- Job: lift a reel's pinion 2.4 mm along the spool spindle to free the spool, and let springs push it back.
- Datum: spindle axis; the main gear lies toward -x.
- Pinion: groove 7 mm across and 1.51 mm wide, between an 8.6 mm collar and 12.4 mm teeth. It turns while held, and must go in from the side.
- Guides: two 4 mm posts at y = ±16, with 5.5 mm shoulders to rest on.
- Lift: two 26° ramps, 2.4 mm wide, at y = ±9.4. Their feet start at x = 0.6 and travel 5.5 mm toward -x.
- Return: a 5.2 mm coil spring on each post, up to 2.3 N.
- Room: gear tips come within 4.6 mm of the axis at -x; the ramps' carrier comes within 7.8 mm at +x.
- 5,000 a year, in salt water and grease.

With a few newtons of spring load, a flat stamping is enough. I make it from 304 stainless, 1.21 mm thick, which leaves 0.15 mm above and below in the pinion's groove so that the pinion spins freely.

The slot opens toward the gear, so the pinion slips in sideways. Its arms end 3.3 mm past the axis, 1.3 mm short of the gear's teeth. The closed side is a bow 3.2 mm wide that ends at x = 6.8, 1 mm from the ramps' carrier at full travel.

Between bow and eyes the outline necks in to x = 0.5. That back edge is what the ramps catch: their feet start 0.1 mm behind it, and the recess gives them room on both sides.

The eyes have 4.2 mm holes on the 4 mm posts. They are 8.4 mm wide, so each spring has a full seat.

CAD program (OpenSCAD, mm):

```openscad
// Yoke.

$fn = 96;

POST_Y = 16;
POST_D = 4;
YOKE_T = 1.21;
YOKE_EYE = 4.2;
YOKE_NECK = [-3.3, 0.5];
YOKE_BOW = 6.8;
PINION_GROOVE = 7;

front = YOKE_NECK[0];
back = YOKE_NECK[1];
eye = POST_Y - YOKE_EYE;
half = [
    [YOKE_BOW, YOKE_BOW, 4.5],
    [back, YOKE_BOW, 0.7],
    [back, eye, 0.7],
    [YOKE_EYE, eye, 2.5],
    [YOKE_EYE, POST_Y + YOKE_EYE, 4],
    [-YOKE_EYE, POST_Y + YOKE_EYE, 4],
    [-YOKE_EYE, eye, 2],
    [front, YOKE_BOW, 2],
    [front, PINION_GROOVE / 2 + 0.1, 0.7],
    [PINION_GROOVE / 2 + 0.1, PINION_GROOVE / 2 + 0.1, PINION_GROOVE / 2]
];

function xy(p) = [p[0], p[1]];
function unit(v) = v / norm(v);

// Arc of radius r that rounds corner p between its neighbours a and b.
function corner(a, p, b, r) =
    let (
        u = unit(a - p),
        v = unit(b - p),
        h = acos(u * v) / 2,
        c = p + unit(u + v) * r / sin(h),
        s = p + u * r / tan(h) - c,
        start = atan2(s[1], s[0]),
        sweep = (180 - 2 * h) * sign(cross(-u, v)),
        n = ceil($fn * abs(sweep) / 360)
    )
    [for (i = [0 : n]) c + r * [cos(start + sweep * i / n), sin(start + sweep * i / n)]];

// A polygon; the third number rounds that corner.
module outline(points) {
    n = len(points);
    polygon([
        for (i = [0 : n - 1])
            each corner(xy(points[(i + n - 1) % n]), xy(points[i]), xy(points[(i + 1) % n]), points[i][2])
    ]);
}

linear_extrude(YOKE_T)
    difference() {
        outline(concat(
            half,
            [for (i = [len(half) - 1 : -1 : 0]) [half[i][0], -half[i][1], half[i][2]]]
        ));
        for (y = [-POST_Y, POST_Y])
            translate([0, y])
                circle(d = POST_D + 0.2);
    }
```
